A bottle-top dispenser's arm is open underneath. This part closes it below the changeover valve, keeps the valve's rotor in, and carries the tether of the spout cap.

Datum: the rotor's axis at the arm's lower edge.
- **Barrel:** 15 mm across, ending 1.5 mm above the edge, with a 14 mm groove from 7.3 to 9.5 mm. The rotor's 12 mm head lies 0.2 mm inside its end. Pressing on the lever pushes that head down; allow 20 N.
- **Opening:** from 24.3 mm behind the axis, 23.4 mm wide, to 8.5 mm ahead, 20.9 mm wide. From there the edge climbs forward at 31° from vertical. Close the lowest 9 mm of this slope too.
- **Tether:** knuckle 4.5 mm wide, 3.3 mm eye, centred 14.5 mm ahead and 9.5 mm up. Its underside lies 6 mm below the eye's centre. It swings 80° down, then must stop. The eye is open at its lower side, where a 2.4 mm mouth snaps over a 3 mm pin.

Expect reagent splashes and steam at 121 °C. We need 20,000 a year.

One moulding has to be floor, rotor stop and hinge. PP suits the splashes and the steam, and is supple enough for snap hooks.

The floor is 1.5 mm thick and lies against the barrel's end. With 0.3 mm of play at its hooks, it lets the rotor's head drop 0.5 mm at most. It clears the arm's side walls by 0.3 mm.

Two hooks reach up beside the barrel and catch its rim by 0.4 mm each. Their barbs are about 6.5 mm wide and flat underneath. The lever's 20 N would press on them with at most 20/(2 × 6.5 × 0.4) = 3.8 MPa, which PP bears. Windows in the floor let the mould's core reach under the barbs, so they need no slides.

The front wall follows the arm's 31° slope. A 3 mm pin for the tether spans two cheeks, with a 4.8 mm slot between them for the 4.5 mm knuckle. The slot's back lies 6 mm from the pin's axis and leans so that the tether's underside lands flat on it after 80°.

With the front wall alone, this slot would cut right through from 3.2 mm above the arm's edge, and leave a hole 4.8 mm wide where the slope should be closed. So the cheeks run back and down to the floor, and a wall joins them behind the slot up to 9 mm. It is 0.6 mm thick at its top, thickens toward the floor, and clears the barrel by 0.3 mm.

The part in OpenSCAD (millimetres):

```openscad
// Valve cover. The rotor's axis stands at x = 28.5 (hub), the arm's lower edge at z = 0; +x is ahead.

$fn = 96;

DRAFT = 0.6;
WALL = 2;
PLAY = 0.3;  // at each side wall, under the barbs and ahead of the barrel; in all across the tether's slot
ARM_X = 35;
ARM_Z = 250;
ARM_H = 35;
ARM_HALF = 13.5;
ARM_WALL = 1.8;
RAIL_L = 2.1;
KNEE_X = 72;
KNEE_SLANT = 31;
SPOUT_X = 164;
SPOUT_Z = 272;
BEND_R = 18;
NOSE_HALF = 4.8;
ROTOR_X = 63.5;
BARREL_R = 7.5;
BARREL_BOTTOM = -20.5;
HOOK_H = 8;
HOOK_HALF = 3.5;
CATCH_H = 5.8;
BARB = 0.4;
TETHER_Z = 253.5;
KNUCKLE_W = 4.5;
COVER_X = 73;
COVER_H = 9.5;
PIVOT_X = 78;
PIVOT_D = 3;
SWING = 80;
PIVOT_Z = ARM_Z + COVER_H;
BEND_X = SPOUT_X - BEND_R;
COVER_T = SPOUT_Z + BARREL_BOTTOM - ARM_Z;

hub = ROTOR_X - ARM_X;
knee = COVER_X - ARM_X;
pivot = PIVOT_X - ARM_X;
lean = COVER_H * tan(KNEE_SLANT);
tip = COVER_T + HOOK_H;
r = PIVOT_D / 2 + 0.6;
eps = 0.01;

function xy(p) = [p[0], p[1]];

// Arc of the given radius in the corner p between its neighbours a and b
function corner(a, p, b, radius, steps = 24) =
    let (
        u = (a - p) / norm(a - p),
        v = (b - p) / norm(b - p),
        half = acos(u * v) / 2,
        turn = 180 - 2 * half,
        centre = p + (u + v) / norm(u + v) * radius / sin(half),
        from = p + u * radius / tan(half) - centre,
        to = p + v * radius / tan(half) - centre
    )
    [for (i = [0 : steps])
        centre + (from * sin(turn * (1 - i / steps)) + to * sin(turn * i / steps)) / sin(turn)];

// An outline through [x, y] or [x, y, corner radius] points
function outline(points) =
    let (n = len(points))
    [for (i = [0 : n - 1])
        each len(points[i]) == 3
            ? corner(xy(points[(i + n - 1) % n]), xy(points[i]), xy(points[(i + 1) % n]), points[i][2])
            : [points[i]]];

// Revolves an outline of [radius, height] points round the hub
module spin(points) {
    translate([hub, 0, 0])
        rotate_extrude()
            polygon(outline(points));
}

// Extrudes an outline of [x, z] points to both sides
module prism(points, half) {
    rotate([90, 0, 0])
        linear_extrude(2 * half, center = true)
            polygon(outline(points));
}

// The arm seen from above, narrowing to the bend and drafted upward
module arm_plan(inset) {
    back = ARM_HALF + 0.35 - inset;
    middle = ARM_HALF - 1.1 - inset;
    front = NOSE_HALF + 0.4 - inset;
    points = outline([
        [-5, -back],
        [KNEE_X - ARM_X, -middle, 300],
        [BEND_X - ARM_X, -front],
        [BEND_X - ARM_X, front],
        [KNEE_X - ARM_X, middle, 300],
        [-5, back]
    ]);
    hull()
        for (h = [0, ARM_H + 4])
            translate([0, 0, h - 1])
                linear_extrude(eps)
                    offset(delta = -h * tan(DRAFT))
                        polygon(points);
}

// The room under the barbs of the valve cover's hooks
module hook_windows() {
    catch = COVER_T + CATCH_H + PLAY;
    intersection() {
        spin([
            [BARREL_R - 2, -eps], [BARREL_R + 0.15, -eps], [BARREL_R + 0.15, 0],
            [BARREL_R + 0.05, catch], [BARREL_R - 1.6, catch], [BARREL_R - 2, 0]
        ]);
        prism([
            [hub - HOOK_HALF - 0.4, -eps], [hub + HOOK_HALF + 0.4, -eps], [hub + HOOK_HALF + 0.4, 0],
            [hub + HOOK_HALF, catch + eps], [hub - HOOK_HALF, catch + eps], [hub - HOOK_HALF - 0.4, 0]
        ], half = ARM_HALF);
    }
}

// Two hooks snap into the groove round the rotor's barrel
module hooks() {
    intersection() {
        spin([
            [BARREL_R - BARB, 0], [BARREL_R + 1.4, 0], [BARREL_R + 1.1, tip],
            [BARREL_R + 0.1, tip], [BARREL_R - BARB, tip - 1.2]
        ]);
        prism([
            [hub - HOOK_HALF, 0], [hub + HOOK_HALF, 0],
            [hub + HOOK_HALF - 0.3, tip], [hub - HOOK_HALF + 0.3, tip]
        ], half = ARM_HALF);
    }
}

module cover() {
    intersection() {
        prism([
            [2 * RAIL_L + 0.5, 0], [knee, 0], [knee + lean, COVER_H],
            [knee + lean - WALL, COVER_H], [knee - 1, COVER_T], [2 * RAIL_L + 0.5, COVER_T]
        ], half = ARM_HALF);
        arm_plan(ARM_WALL + PLAY);
    }
}

// The tether swings on a pin between two cheeks, as far as the back of their slot
module cheeks() {
    back = hub + BARREL_R + PLAY;
    top = COVER_H - 0.5;
    prism([
        [pivot - r - 0.1, COVER_H - 4.5], [pivot - r, COVER_H + r, r - 0.2],
        [pivot + r, COVER_H + r, r - 0.2], [pivot + r, COVER_H]
    ], half = KNUCKLE_W / 2 + WALL);
    // Runs them back and down to the floor; what the slot leaves of it closes the slope
    prism([
        [back, COVER_T / 2], [back + 0.1, top],
        [knee + lean - WALL / 2, top], [knee, COVER_T / 2]
    ], half = KNUCKLE_W / 2 + WALL);
}

difference() {
    union() {
        difference() {
            union() {
                cover();
                hooks();
            }
            hook_windows();
        }
        cheeks();
    }
    translate([pivot, 0, COVER_H])
        rotate([0, SWING, 0])
            cube([3 * COVER_H, KNUCKLE_W + PLAY, 2 * (PIVOT_Z - TETHER_Z)], center = true);
}
translate([pivot, 0, COVER_H])
    rotate([90, 0, 0])
        cylinder(d = PIVOT_D, h = KNUCKLE_W + WALL, center = true);
```
